This lid closes a pool robot's dry room and carries its pump. Datum: x centre plane, y mid-axles, z floor; mm.
- Housing: joint z 125, opening 214 × 86 about y −33, cord gasket just outside it. Screws: x ±23 and ±69, y −87.5/21.5; x ±114, y −83/17; x ±118.5, y −22.
- Pump motor inside: 57 diameter, 55 long, face up at z 178, y −26; 12 pilot, four M3 on a 36 circle. Its 6 mm shaft passes two 6 × 16 × 7 seals; impeller from z 198. Under the M3 heads and their bonded seals a steel ring, 23.2 × 46 × 1.5, presses on 3 × 1.5 O-rings.
- Pump duct: feet x ±38, y −52/0, z 156, 3.5 screws.
- Charging socket and button: M16 with flat, x ±93, y −47, seat z 205.5.
- Three sensor sockets and a relief valve, M16 with flat: x ±62, y −62/−32, reaching 13 inside; board parts below reach z 117.
Water to 0.3 bar outside, 0.5 bar test inside; battery below. 60,000 a year.

The pump, charging socket and button all need to sit high, but a roof at that height would bar the water's way to the impeller. I keep the roof at z 140 and raise three towers from it: one for the motor, 58 mm inside, and two of 25 mm up to z 205.5. Round towers also bear pressure better than a flat roof.

The piece is moulded in flame-retardant PC-ABS with 3.5 mm walls, so towers and seal seat need no joint. On the motor's tower a neck holds both seals, bored in line with the motor's pilot. It ends at z 196.3, under the impeller. The four motor screws have O-ring pockets on the wet side.

The flange is 3.2 mm thick. Ten short ribs tie it to the walls, to keep it flat on the gasket between screws. Each M16 hole has a flat, so a fitting can't turn while its nut is tightened. Four posts carry the duct. The mould parts at the sealing face.

The part in CadQuery (millimetres):

```python
"""Housing cover."""

import cadquery as cq
from math import radians, tan

STOUT = 3.5  # walls
THIN = 2.2  # ribs on the flange
DRAFT, LEAST_DRAFT = 0.7, 0.55
CORNER_R = 1.6  # inside, where the walls meet the roof
FAR = 400
SIDES = (1, -1)
MIDDLE = (3.5, 13, 2.8, 3.9, 7.5)
PILOT, CLEAR, BOSS = 2, 3, 4  # places in MIDDLE, a 3.5 x 13 screw, of its pilot hole, clearance hole and boss
O_RING_POCKET = (6.6, 1.15)
M3_CLEAR = 3.2
OUTLET_Y = -26
TOWER_X, TOWER_Y, TOWER_Z = 93, -47, 205.5  # charging socket at +x, button at -x
BOX_Y = -33
BOX = (214, 86)
BOX_R = 4
JOINT_Z = 125
ROOF_Z = 140
FLANGE = 15.5
FLANGE_T = 3.2
BOX_SCREWS = [(x, BOX_Y + s * 54.5) for s in SIDES for x in (-69, -23, 23, 69)] + [(s * 114, BOX_Y + t * 50) for s in SIDES for t in SIDES] + [(s * 118.5, -22) for s in SIDES]
PILOT_D = 12
SEAL_OD = 16
PUMP_SEAL_W = 7
PUMP_D = 57
PUMP_Z = 178
PUMP_PCD = 36
DUCT_FOOT_Z = 156
DUCT_FEET = [(s * 38, OUTLET_Y + t * 26) for s in SIDES for t in SIDES]
TOWER_D = 25
PORT_D = 16
PORT_FLAT = 15
SOCKETS = [(-62, -62), (-62, -32), (62, -62)]  # of sender, receiver and lamps
VALVE_AT = (62, -32)


def lean(depth, draft=DRAFT):
    """How far a drafted face moves over that depth."""
    return abs(depth) * tan(radians(draft))


def turned(*profile):
    return cq.Workplane("XZ").polyline(profile).close().revolve(360, (0, 0, 0), (0, 1, 0))


def peg(d, root, tip, draft=DRAFT):
    """A round boss or core pin along z: d across at its root, drafted toward its tip."""
    return turned((0, root), (d / 2, root), (d / 2 - lean(tip - root, draft), tip), (0, tip))


def screw_hole(screw, face, end):
    """The pilot hole of a thread-forming screw down from face, with its lead-in; it has its size half way along the thread."""
    r = screw[PILOT] / 2 + 0.04
    return turned((0, face), (r + 0.4, face), (r, face - 0.6), (r - lean(end - face, LEAST_DRAFT), end), (0, end))


def box_pad(outward, root, tip):
    """The sealed housing's plan, that far outside its inner edge at the joint."""
    plan = cq.Sketch().rect(BOX[0] + 2 * outward, BOX[1] + 2 * outward).vertices().fillet(BOX_R + outward)
    return cq.Workplane("XY", origin=(0, BOX_Y, root)).placeSketch(plan).extrude(tip - root, taper=DRAFT)


def cover_dome(wall):
    """The room under the housing's cover with its three towers, or what lies that far outside it."""
    dome = box_pad(wall, JOINT_Z, ROOF_Z + wall).faces(">Z").edges().fillet(CORNER_R + wall)
    dome = dome.union(peg(PUMP_D + 1 + 2 * wall, PUMP_Z + wall, ROOF_Z, -DRAFT).translate((0, OUTLET_Y, 0)))
    tower = peg(TOWER_D + 2 * wall, TOWER_Z - STOUT + wall, ROOF_Z - 2 * CORNER_R, -LEAST_DRAFT)
    for s in SIDES:
        dome = dome.union(tower.translate((s * TOWER_X, TOWER_Y, 0)))
    return dome


top, roof = PUMP_Z + STOUT, ROOF_Z + STOUT
mouth_z = top + 2 * PUMP_SEAL_W + 0.8

cover = box_pad(FLANGE, JOINT_Z, JOINT_Z + FLANGE_T).union(cover_dome(STOUT))
cover = cover.union(peg(SEAL_OD + 6.5, top, mouth_z).translate((0, OUTLET_Y, 0)))
for x, y in DUCT_FEET:
    cover = cover.union(peg(MIDDLE[BOSS] + 0.4, roof, DUCT_FOOT_Z).translate((x, y, 0)))

# ribs that keep the flange flat
ribs = (
    cq.Workplane("XY", origin=(0, BOX_Y, JOINT_Z + 1))
    .rarray(46, BOX[1] + 16, 5, 2)
    .rect(THIN, 12)
    .extrude(ROOF_Z - 3 - (JOINT_Z + 1), taper=DRAFT)
)
cover = cover.union(ribs).cut(cover_dome(0))

mouth = turned(
    (0, PUMP_Z),
    (PILOT_D / 2 + 0.05, PUMP_Z),
    (PILOT_D / 2 + 0.05, top),
    (SEAL_OD / 2, top),
    (SEAL_OD / 2, mouth_z - 0.8),
    (SEAL_OD / 2 + 0.4, mouth_z),
    (0, mouth_z),
)
cover = cover.cut(mouth.translate((0, OUTLET_Y, 0)))
for x, y in DUCT_FEET:
    cover = cover.cut(screw_hole(MIDDLE, DUCT_FOOT_Z, roof).translate((x, y, 0)))

# the pump's screws, with the pockets of their O-rings in the wet face
cover = (
    cover.copyWorkplane(cq.Workplane("XY", origin=(0, OUTLET_Y, top)))
    .polarArray(PUMP_PCD / 2, 45, 360, 4)
    .cboreHole(M3_CLEAR, *O_RING_POCKET, depth=STOUT)
)
cover = (
    cover.copyWorkplane(cq.Workplane("XY", origin=(0, 0, JOINT_Z + FLANGE_T)))
    .pushPoints(BOX_SCREWS)
    .hole(MIDDLE[CLEAR], STOUT + 0.5)
)

# panel threads with a flat
d_flat = cq.Workplane("XY").box(FAR, FAR, FAR, centered=(False, True, True)).translate((PORT_FLAT - PORT_D / 2 + 0.1, 0, 0))
port = cq.Workplane("XY").circle((PORT_D + 0.2) / 2).extrude(STOUT).cut(d_flat)
for x, y in (*SOCKETS, VALVE_AT):
    cover = cover.cut(port.translate((x, y, ROOF_Z)))
for s in SIDES:
    cover = cover.cut(port.translate((s * TOWER_X, TOWER_Y, TOWER_Z - STOUT)))

result = cover
```
